When a shock absorber extends fully, something on its rod has to meet the rubber stop ring in the tube. That is this part. Take the rod's shoulder as datum: 10.9 mm across, with an 8 mm post rising from it. The part lies on the shoulder, and a 10 mm wide spacer clamps it from above. The rubber ring faces it from below. It is 16 mm inside, sits in a 25 mm recess and stands 2 mm out of it.

Above the part, thin valve discs 25 mm across bend toward it when they open, and it must stop them. Oil has to flow round it in the 30 mm bore.

With the wheel hanging, spring and gas push it on the ring with 420 N; knocks come on top. It runs in oil. 1,500 a year.

A flat steel disc does both jobs: its lower face lands on the rubber and its upper face stops the bending valve discs.

I make it 24 mm across. That covers most of the rubber ring, yet is smaller than the 25 mm recess, so on a hard knock it follows the rubber in and does not strike the rim. Round it, 254 mm² stays open for oil.

At top-out the spacer holds it at 5 mm radius while the rubber pushes at about 10 mm. With 2.5 mm of thickness, 420 N gives 420 × 5 / (2π × 5) = 67 N mm per mm, or 64 MPa. S355 yields at about 355 MPa, which leaves a factor of five for knocks.

It is cut from 2.5 mm plate, and its hole is bored to 8.2 mm for the post. Both faces stay flat and free of burrs.

The model, in OpenSCAD:

```openscad
// Top-out plate.

$fn = 96;

SLIP = 0.2;
POST_D = 8;
PLATE_D = 24;
PLATE_T = 2.5;

d = PLATE_D;
hole_d = POST_D + SLIP;
h = PLATE_T;

eps = 0.01;

difference() {
    cylinder(d = d, h = h);
    translate([0, 0, -eps])
        cylinder(d = hole_d, h = h + 2 * eps);
}
```
